A rear-view camera needs a stand on the steel lid of an underwater crawler.

Zero is the lid's upper face, midway between two 9 mm holes that lie 56 mm apart across the robot; M8 screws come up through them and reach 11 mm above the lid. The camera's axis must lie 96 mm above the lid and look to the rear.

The camera is a cylinder of 68 mm. On its sides are two flats, 70 mm apart, each with an M6 thread on a common cross axis. Its body runs from 20 mm ahead of that axis to 82 mm behind, where a 100 mm bezel begins. The crew sets its tilt by hand, about 20° up or down.

Allow for a dragged hose that pulls it along the robot with 300 N. It stands in silty water. One per robot, 40 a year.

I mill one solid fork from 6061: it doesn't rust, and there are no welds or joints to work loose. Bare, it would pit in the water where it touches the steel lid and the stainless camera, so it's painted.

The block is 34 mm thick along the robot and 90 wide, narrowing to 78 at the foot. Two cheeks, 9.85 mm thick and 70.3 apart as milled, hold the camera's flats. A 6.6 mm hole through each, 96 mm up, takes the M6 screw on which the camera tilts and is clamped. A gap of 70 mm would leave the camera's flats no play, and paint would narrow it further. From 70.3 mm, about 0.075 mm of paint on each cheek brings it to 70.15. It must measure 70.1 to 70.2 mm when painted; the camera then slips in, and the screws draw the cheeks up to it.

Between the cheeks the cradle ends in a half circle of 35.15 mm radius. Its centre lies 10 mm below the tilt axis, which leaves 11 mm under the camera, enough for about 20° either way.

Two M8 threads, 16 mm deep, take the screws from below, so the foot has no screw heads on top to be knocked loose; only the two M6 heads stand out, on the cheeks. A pull of 300 N at 96 mm bends the 78 x 34 foot to only 2 MPa. The profile is cut from one side.

The part in CadQuery (millimetres):

```python
"""Pedestal. Here y points up from the lid, x runs across the robot and z toward its rear."""

from math import radians, tan
import cadquery as cq

SIDES = (-1, 1)
PITCH = {3: 0.5, 4: 0.7, 5: 0.8, 6: 1, 8: 1.25, 10: 1.5, 12: 1.75, 16: 2}
CLEAR = {4: 4.5, 5: 5.5, 6: 6.6, 8: 9, 10: 11, 12: 13.5, 16: 17.5}

LAMP_FLAT = 35
CRADLE_R = LAMP_FLAT + 0.15  # half the gap as milled: room for paint, and for the camera to slip in
CAMERA_H = 96
PEDESTAL = (34, 90, 108)
PEDESTAL_BOLT = 28
CRADLE_Z = CAMERA_H - 10
PEDESTAL_THREAD = 16
PEDESTAL_FOOT = 78
PEDESTAL_KNEE = 40


def drill_depth(thread, depth):
    return depth + 2 * PITCH[thread]


def tapped(thread, depth):
    """A blind tapped hole, up from y = 0."""
    core, bottom = (thread - PITCH[thread]) / 2, drill_depth(thread, depth)
    return (
        cq.Workplane("XY")
        .polyline([
            (0, 0),
            (thread / 2, 0),
            (thread / 2, depth),
            (core, depth),
            (core, bottom),
            (0, bottom + core * tan(radians(31))),
        ])
        .close()
        .revolve(360, (0, 0), (0, 1))
    )


half, top, low = PEDESTAL[1] / 2, PEDESTAL[2], CRADLE_Z - CRADLE_R

piece = (
    cq.Workplane("XY", origin=(0, 0, -PEDESTAL[0] / 2))
    .moveTo(PEDESTAL_FOOT / 2, 0)
    .lineTo(half, PEDESTAL_KNEE)
    .lineTo(half, top)
    .lineTo(CRADLE_R, top)
    .lineTo(CRADLE_R, CRADLE_Z)
    .threePointArc((0, low), (-CRADLE_R, CRADLE_Z))
    .lineTo(-CRADLE_R, top)
    .lineTo(-half, top)
    .lineTo(-half, PEDESTAL_KNEE)
    .lineTo(-PEDESTAL_FOOT / 2, 0)
    .close()
    .extrude(PEDESTAL[0])
)
piece = piece.edges("|Z").edges("<X or >X").edges(">Y").fillet(4)
piece = piece.edges("|Z").edges("<X or >X").edges("<Y").fillet(100)

piece = piece.cut(
    cq.Workplane("YZ", origin=(-half, 0, 0))
    .center(CAMERA_H, 0)
    .circle(CLEAR[6] / 2)
    .extrude(PEDESTAL[1])
)
for s in SIDES:
    piece = piece.cut(tapped(8, PEDESTAL_THREAD).translate((s * PEDESTAL_BOLT, 0, 0)))

result = piece
```
